Design the hub that joins a wheel to its hydraulic wheel motor on a 3.4 t skid-steered machine; it passes 1.8 kN·m and carries up to 16.5 kN when the machine rocks on two wheels. Measured outward from the chassis side, the motor's 1:10 tapered shaft is 60 mm across at 52 mm, with a key 16 mm wide whose top lies 33 mm from the axis, and an M36 nut with a 76 mm flange and a 55 mm hexagon seats at 124 mm; the wheel disc seats at 165 mm, with a 161 mm centre hole and six M18 × 1.5 bolts on a 205 mm circle, the tyre's middle is at 105 mm and the rim leaves 284 mm clear inside. A screwed cap, M90 × 1.5 with 8 mm of thread, closes the end at 188 mm against mud, and 80 hubs are needed a year.

At 80 a year a forging die would not pay, so the hub is turned from S355 bar, with the keyway broached.

The taper runs from 52 to 124 mm. The tyre's middle at 105 mm falls inside that length, so the wheel's weight bears on the seat without overhang. Round the taper's thick end the body is 112 mm across, which leaves about 26 mm of wall, and it widens to 130 mm toward the flange.

The flange is 245 mm across, which passes the rim's 284 mm, and 20 mm thick, to give the M18 bolts more than a diameter of thread. A 160.6 mm pilot centres the wheel while the bolts are started.

The nut sits in an 86 mm recess, wide enough for its flange and a socket. The recess opens into the M90 thread, with a relief groove behind it for the tool.

The model, in build123d:

```python
"""Long hub."""

import math
from build123d import *

WHEEL_PCD = 205
HUB_PILOT = 161
HUB_D = 245
WHEEL_BOLT = 18
FLAT_DISC_Z = 165
HUB_FLANGE_T = 20
FLAT_CAP_Z = FLAT_DISC_Z + 23
TAPER_D, TAPER, HUB_BACK, HUB_NUT_Z, HUB_RECESS = 60, 0.1, 52, 124, 90  # the wheel motor's 1:10 shaft
HUB_CAP_THREAD = 8
HUB_CAP_RELIEF = 4
HUB_KEY_W = 16
HUB_KEY_TOP = 33
KEY_PLAY = 0.3


def polar(radius, angle, about=(0, 0)):
    return about[0] + radius * math.cos(math.radians(angle)), about[1] + radius * math.sin(math.radians(angle))


def circle_of(diameter, count, start=0, about=(0, 0)):
    return [polar(diameter / 2, start + 360 * k / count, about) for k in range(count)]


def face_of(arcs):
    """A face, normal +Z, from corners (start, middle, end) joined by straight lines."""
    edges = []
    for (a, m, b), following in zip(arcs, arcs[1:] + arcs[:1]):
        if (b - a).length > 1e-6:
            edges.append(Edge.make_three_point_arc(a, m, b))
        if (following[0] - b).length > 1e-6:
            edges.append(Edge.make_line(b, following[0]))
    face = Face(Wire(edges))
    return face if face.normal_at().Z > 0 else -face


def outline(*corners):
    """A sketch through corners (x, y) or (x, y, fillet radius)."""
    points, arcs = [Vector(c[0], c[1]) for c in corners], []
    for k, (p, corner) in enumerate(zip(points, corners)):
        if len(corner) == 2:
            arcs.append((p, p, p))
            continue
        back, on = (points[k - 1] - p).normalized(), (points[(k + 1) % len(points)] - p).normalized()
        half, r = math.acos(back.dot(on)) / 2, corner[2]
        arcs.append((p + back * (r / math.tan(half)), p + (back + on).normalized() * (r / math.sin(half) - r), p + on * (r / math.tan(half))))
    return face_of(arcs)


def oblong(length, width, radius=0, at=(0, 0)):
    return outline(*[(at[0] + x * length / 2, at[1] + y * width / 2, *[radius] * bool(radius)) for x, y in ((-1, -1), (1, -1), (1, 1), (-1, 1))])


def half_section(*corners):
    """A sketch to revolve about Z, through corners (diameter, z) or (diameter, z, fillet radius)."""
    return Plane.XZ * outline(*[(c[0] / 2, *c[1:]) for c in corners])


def holes(points, diameter, plane=Plane.XY):
    """Holes right through, square to the plane."""
    with Locations(*[plane.location * Pos(*p) for p in points]):
        Hole(diameter / 2)


def window(sketch, plane=Plane.XY):
    """Cuts the sketch right through."""
    extrude(plane * sketch, 3000, both=True, mode=Mode.SUBTRACT)


def taper_at(z):
    return TAPER_D - TAPER * (z - HUB_BACK), z


def hub_key(play=0):
    return oblong(HUB_KEY_TOP + play, HUB_KEY_W, at=((HUB_KEY_TOP + play) / 2, 0))


disc_z = FLAT_DISC_Z
cap_z = FLAT_CAP_Z

back, pilot = disc_z - HUB_FLANGE_T, HUB_PILOT - 0.4
thread_end, relief_end = cap_z - HUB_CAP_THREAD, cap_z - HUB_CAP_THREAD - HUB_CAP_RELIEF
with BuildPart() as part:
    revolve(half_section(taper_at(HUB_NUT_Z), taper_at(HUB_BACK + 1), (TAPER_D + 2, HUB_BACK), (112, HUB_BACK), (130, back - 5), (140, back), (HUB_D - 2, back), (HUB_D, back + 1), (HUB_D, disc_z - 1), (HUB_D - 2, disc_z),
                         (pilot, disc_z), (pilot, cap_z - 5), (150, cap_z), (HUB_RECESS, cap_z), (HUB_RECESS, thread_end), (HUB_RECESS + 0.6, thread_end),
                         (HUB_RECESS + 0.6, relief_end), (HUB_RECESS - 4, relief_end), (HUB_RECESS - 4, HUB_NUT_Z)))
    window(hub_key(KEY_PLAY))
    holes(circle_of(WHEEL_PCD, 6), WHEEL_BOLT)

result = part.part
```
